- Closes the inner end of a removable wing panel and locates everything that crosses the joint.
- Datum: leading edge at the root, on the chord line; distances run back, heights up. Chord 320 mm, depth about 45 mm, skins 0.8 mm.
- Wing-tube socket: 28 mm outside, at 119 back and 10 up.
- Incidence pin: 8 mm, at 198 back and 5.5 up. Its free end sits in the centre section's root rib, 6 mm thick and about 1 mm away.
- Electrical plug: 16 × 8 mm, at 165 back and 7 up.
- Spar web: 3 mm thick, with a tenon 10 mm high, at 96 back and about 7.5 up.
- All of these are glued in.
- Ultimate loads: 420 N of lift at the socket and 190 N up or down on the pin.
- 80 a year, one for each panel; left and right should be the same part.

Accuracy across the joint comes from one cut: socket, pin and plug holes are made in the same laser pass, so their spacing repeats from panel to panel. Plywood glues well to skins and spar.

The pin sets the thickness. On 8 × 6 mm it bears with 190 / 48 = 4 MPa. Its load acts about 7 mm from the middle of the rib, and that tilt adds 6 × 190 × 7 / (8 × 6²) = 28 MPa at the rib's faces. Birch plywood crushes under such a pin at about 60 MPa, so it carries these 32 MPa; in a 3 mm sheet they would be 95 MPa. The socket's 420 N on 28 × 6 mm is 2.5 MPa. So the rib is 6 mm thick.

The socket hole is 28.3 mm, for a glue line, and the pin hole 8.1 mm, for a close fit. The plug's window is 16.2 × 8.2 mm. A slot 4.5 mm wide and 10.2 mm high takes the spar's tenon.

The rib runs back to 92% of the chord and leaves out the thin tail, where the skins meet. There is also a 20 mm hole ahead of the spar.

The model, in build123d:

```python
"""Panel root rib.

It lies flat: x runs forward from the leading edge, so distances back are negative; y runs up from the chord line, and z = 0 is the middle of its thickness.
"""

import math
from typing import NamedTuple
from build123d import *

SEAM = 0.09  # each half shell stops this short of its parting plane
BOND = 0.1  # glue line between a shell and what lies inside it
PLAY = 0.2  # of a tab in its slot
PLY = 3  # thickness of the spar's web
WIDE_MORTISE = 4.5  # the narrowest that is cut in a sheet of 6
ROOT_CHORD, TIP_CHORD, SWEEP = 320, 195, 38
CENTRE_HALF = 469
PANEL_LENGTH = 1060
SKIN = 0.8
SPAR_X, CAP_T, CENTRE_CAP_W, PANEL_CAP_W = -96, 2, 20, 15
END_RIB_T = 6
TENON = 10
JOINER_X = -119
JOINER_Z = 10
SOCKET_D = 28
PIN_X = -198
PIN_Z = 5.5
PIN_D = 8
ROOT_PLUG_X, ROOT_PLUG_Z, PLUG = -165, 7, (16, 8, 12)
X, Y, Z = Vector(1, 0, 0), Vector(0, 1, 0), Vector(0, 0, 1)


def frame(origin, z=Z, x=X):
    """A place whose z points along z, and whose x lies as near to x as it can."""
    z, x = Vector(z).normalized(), Vector(x)
    x = Y if abs(x.normalized().dot(z)) > 0.999 else x
    return Location(Plane(Vector(origin), x_dir=x - z * x.dot(z), z_dir=z))


def spline(points):
    return Edge.make_spline(list(points), parameters=list(range(len(points))))


def lines(*points):
    return [Edge.make_line(a, b) for a, b in zip(points, points[1:])]


class Side(NamedTuple):
    """One side of an airfoil, in shares of the chord: a round nose that runs out into a straight line at flat."""

    sign: int
    nose: float
    slope: float
    flat: float
    tail: float

    def height(self, u):
        return self.tail + self.slope * (1 - u) + max(1 - u / self.flat, 0) ** 2 * (self.nose * math.sqrt(u) - self.tail - self.slope)

    def rise(self, u):
        return (self.height(u + 1e-9) - self.height(u)) / 1e-9


class Panel(NamedTuple):
    """A lifting surface: x forward from the root's leading edge, y along the span, z up from the chord plane."""

    root: float
    tip: float
    sweep: float
    start: float
    end: float
    upper: Side
    lower: Side

    def chord(self, y):
        return self.root + (self.tip - self.root) * y / self.end

    def x(self, u, y):
        return -self.sweep * y / self.end - u * self.chord(y)

    def share(self, x, y):
        return (self.x(0, y) - x) / self.chord(y)

    def z(self, side, x, y, inset=0):
        u = self.share(x, y)
        return side.sign * (SEAM + self.chord(y) * side.height(u) - inset * math.hypot(1, side.rise(u)))

    def middle(self, x, y):
        return (self.z(self.upper, x, y) + self.z(self.lower, x, y)) / 2

    def depth(self, x, y):
        return self.z(self.upper, x, y) - self.z(self.lower, x, y)

    def on(self, side, x, y, inset=0):
        return Vector(x, y, self.z(side, x, y, inset))

    def curve(self, side, y, inset=0, last=None, first=0, count=16):
        """Points of the curved part of one side, from the nose back."""
        out = []
        for k in range(count + 1):
            u = (math.sqrt(first) + (math.sqrt(last or side.flat) - math.sqrt(first)) * k / count) ** 2
            n = Vector(side.rise(u), 0, side.sign).normalized() if u else X
            out.append(self.on(side, self.x(u, y) - 1e-12, y) - n * inset)
        return out

    def spot(self, side, x, y):
        """A place on the skin, with z pointing outward."""
        here = self.on(side, x, y)
        return frame(here, (self.on(side, x + 0.1, y) - here).cross(self.on(side, x, y + 0.1) - here) * side.sign)

    def skin(self, side):
        wires = []
        for y in [self.end * k / 4 for k in range(5)] if self.sweep else [self.start]:
            outer, inner, tail, seam = self.curve(side, y), self.curve(side, y, SKIN)[::-1], self.x(1, y), side.sign * SEAM
            edge = lines(outer[-1], self.on(side, tail, y), (tail, y, seam), (tail + SKIN, y, seam), self.on(side, tail + SKIN, y, SKIN), inner[0])
            wires.append(Wire([spline(outer), *edge, spline(inner), *lines(inner[-1], outer[0])]))
        return Solid.make_loft(wires) if self.sweep else Solid.extrude(Face(wires[0]), Y * (self.end - self.start))

    def outline(self, y, rear, inset=SKIN + BOND):
        """The section from the nose back to x = rear, in a rib's own coordinates."""
        upper, lower = ([Vector(p.X, p.Z) for p in self.curve(side, y, inset)] for side in (self.upper, self.lower))
        back = [Vector(rear, self.z(side, rear, y, inset)) for side in (self.upper, self.lower)]
        return Face(Wire([spline(upper), *lines(upper[-1], *back, lower[-1]), spline(lower[::-1]), *lines(lower[0], upper[0])]))

    def cap_level(self, side, y, width):
        """The outer face of a spar cap."""
        return side.sign * min(abs(self.z(side, SPAR_X + k * width / 2, y, SKIN + BOND / 2)) for k in (-1, 0, 1))


WING_UPPER, WING_LOWER = Side(1, 0.19, 0.15, 0.72, 0.0045), Side(-1, 0.135, 0.058, 0.42, 0.0045)
CENTRE = Panel(ROOT_CHORD, ROOT_CHORD, 0, -CENTRE_HALF, CENTRE_HALF, WING_UPPER, WING_LOWER)
OUTER = Panel(ROOT_CHORD, TIP_CHORD, SWEEP, 0, PANEL_LENGTH, WING_UPPER, WING_LOWER)


def window(centre, size, radius=0):
    with Locations(centre):
        RectangleRounded(*size, radius, mode=Mode.SUBTRACT) if radius else Rectangle(*size, mode=Mode.SUBTRACT)


def holes(points, d):
    with Locations(*points):
        Circle(d / 2, mode=Mode.SUBTRACT)


PANEL_ROOT_Y = END_RIB_T / 2
SPAR_SPAN = {CENTRE: (END_RIB_T - CENTRE_HALF, CENTRE_HALF - END_RIB_T), OUTER: (END_RIB_T, PANEL_LENGTH - END_RIB_T)}
CAP_W = {CENTRE: CENTRE_CAP_W, OUTER: PANEL_CAP_W}
LEAD_SHARE = 0.55
LAMP_SHARE = 0.17


def cap_face(panel, side, y, inner=False):
    (a, b), levels = SPAR_SPAN[panel], [panel.cap_level(side, end, CAP_W[panel]) for end in SPAR_SPAN[panel]]
    return levels[0] + (levels[1] - levels[0]) * (y - a) / (b - a) - side.sign * CAP_T * inner


def spar_middle(panel, y):
    return (cap_face(panel, panel.upper, y) + cap_face(panel, panel.lower, y)) / 2


def pierce(panel, y, share, part):
    x = panel.x(share, y)
    holes([(x, panel.middle(x, y))], round(panel.depth(x, y) * part))


panel = OUTER
y = PANEL_ROOT_Y
at = lambda x, z: (x, z)

with BuildPart() as rib:
    with BuildSketch():
        add(panel.outline(y + END_RIB_T / 2, panel.x(0.92, y)))
        window((SPAR_X + (WIDE_MORTISE - PLY - PLAY) / 2, spar_middle(panel, y)), (WIDE_MORTISE, TENON + PLAY))
        if at:
            tilt = 0.2 * (panel is CENTRE)
            holes([at(JOINER_X, JOINER_Z)], SOCKET_D + 0.3)
            holes([at(PIN_X, PIN_Z)], PIN_D + 0.1 + tilt)
            window(at(ROOT_PLUG_X, ROOT_PLUG_Z), (PLUG[0] + PLAY, PLUG[1] + PLAY + tilt))
            pierce(panel, y, 0.235, 0.45)
        else:
            holes([(panel.x(LAMP_SHARE, y), panel.middle(panel.x(LAMP_SHARE, y), y))], 3.6)
            pierce(panel, y, LEAD_SHARE, 0.5)
    extrude(amount=END_RIB_T / 2, both=True)

result = rib.part
```
